- Turning shaft of a propeller motor; the rotor must slide out of its bearings by hand.
- Heights from the motor's mounting face.
- Two bearings of 5 mm bore, at 4 to 9 and 19 to 24 mm. The upper inner ring is 6.9 mm across.
- Rotor cap: 5.50 mm bore, from 28 to 33 mm, to be held firmly and square.
- Propeller: reamed 5 mm bore, from 33 to 43 mm. It must run true. Above it sits an M5 lock nut, 7.1 mm high.
- Lower end: an M3 x 5 screw with a 1 mm washer draws a 1 mm O-ring against the lower bearing.
- Lift of 44 N pulls along the axis. The cap, not the shaft, passes torque to the propeller.
- Speed 17,500 rpm. Quantity 20,000 a year.

At 20,000 a year, heading a wire into shape wastes less steel than cutting a collar out of bar. It asks for soft transitions: steps are 25° cones and the collar's edges are rounded 0.3 mm. Stainless 420 can be headed soft and hardened afterwards.

The collar, 7.2 mm across, fills the 4 mm between upper bearing and cap. The propeller nut clamps the cap against it, which keeps the cap square. The cap's seat is 5.53 mm, a 0.03 mm press.

The journal is ground to 4.992 mm, so it slides through the bearings. The same diameter returns above the cap as a pilot for the propeller, since a thread would centre it poorly. The M5 thread is rolled and ends at 50.6 mm, just above the nut.

Below, an M3 thread 5.5 mm deep takes the end screw. The hollow end has 12.5 mm², so lift causes under 4 MPa.

The model, in FreeCAD:

```python
"""Motor shaft."""

import math
import FreeCAD as App
import Part
from FreeCAD import Vector

BASE_H = 24
BEARING_BORE = 5
BEARING_W = 5
JOURNAL_D = BEARING_BORE - 0.008  # sliding fit g6: the bell goes on and off by hand, and the O-ring preloads the bearings
Z_BEARINGS = (4, BASE_H - BEARING_W)
LEAD_IN = 0.3
Z_CAP_INSIDE = 28
CAP_BORE = 5.5
Z_SEAT = 33
ORING_SQUEEZED = 0.82
Z_SHAFT, Z_SHAFT_END = Z_BEARINGS[0] - ORING_SQUEEZED, 50.6
COLLAR_D, SHAFT_PRESS, STUD_D, Z_PILOT, Z_THREAD = 7.2, 0.03, 5, 38, 39.6  # the collar backs the cap against the nut, and the ground pilot centres the propeller
STUD_PITCH, STEP_ANGLE, COLLAR_R = 0.8, 25, 0.3  # the shaft is headed: its steps are cones, its collar has round edges
NECK_D = STUD_D - 0.65 * STUD_PITCH  # the blank that the thread is rolled on
SHAFT_TAP, SHAFT_DRILL = 5.5, 8
CENTRE_HOLE = 1.6


def profile(points):
    """A section (radius, z) to revolve about z."""
    return Part.Face(Part.makePolygon([Vector(r, 0, z) for r, z in points + points[:1]]))


def step_length(wide, narrow):
    """Of the cone between two diameters of the shaft."""
    return (wide - narrow) / 2 / math.tan(math.radians(STEP_ANGLE))


journal, seat, neck, stud, c = JOURNAL_D / 2, (CAP_BORE + SHAFT_PRESS) / 2, NECK_D / 2, STUD_D / 2, LEAD_IN
shaft = profile([(0, Z_SHAFT), (journal - c, Z_SHAFT), (journal, Z_SHAFT + c), (journal, BASE_H), (COLLAR_D / 2, BASE_H), (COLLAR_D / 2, Z_CAP_INSIDE),
                 (seat, Z_CAP_INSIDE), (seat, Z_SEAT - c - step_length(2 * seat, JOURNAL_D)), (journal, Z_SEAT - c), (journal, Z_PILOT),
                 (neck, Z_PILOT + step_length(JOURNAL_D, NECK_D)), (neck, Z_THREAD), (stud, Z_THREAD),
                 (stud, Z_SHAFT_END - 0.5), (stud - 0.5, Z_SHAFT_END), (0, Z_SHAFT_END)]).revolve(Vector(0, 0, 0), Vector(0, 0, 1), 360)
collar_edges = [e for e in shaft.Edges if isinstance(e.Curve, Part.Circle) and abs(e.Curve.Radius - COLLAR_D / 2) < 1e-4]
shaft = shaft.makeFillet(COLLAR_R, collar_edges)
shaft = shaft.cut(Part.makeCylinder(1.5, SHAFT_TAP, Vector(0, 0, Z_SHAFT)))  # M3
shaft = shaft.cut(Part.makeCylinder(1.25, SHAFT_DRILL, Vector(0, 0, Z_SHAFT)))
shaft = shaft.cut(Part.makeCone(0, CENTRE_HOLE * math.tan(math.radians(30)), CENTRE_HOLE, Vector(0, 0, Z_SHAFT_END - CENTRE_HOLE)))

result = shaft
Part.show(result)
```
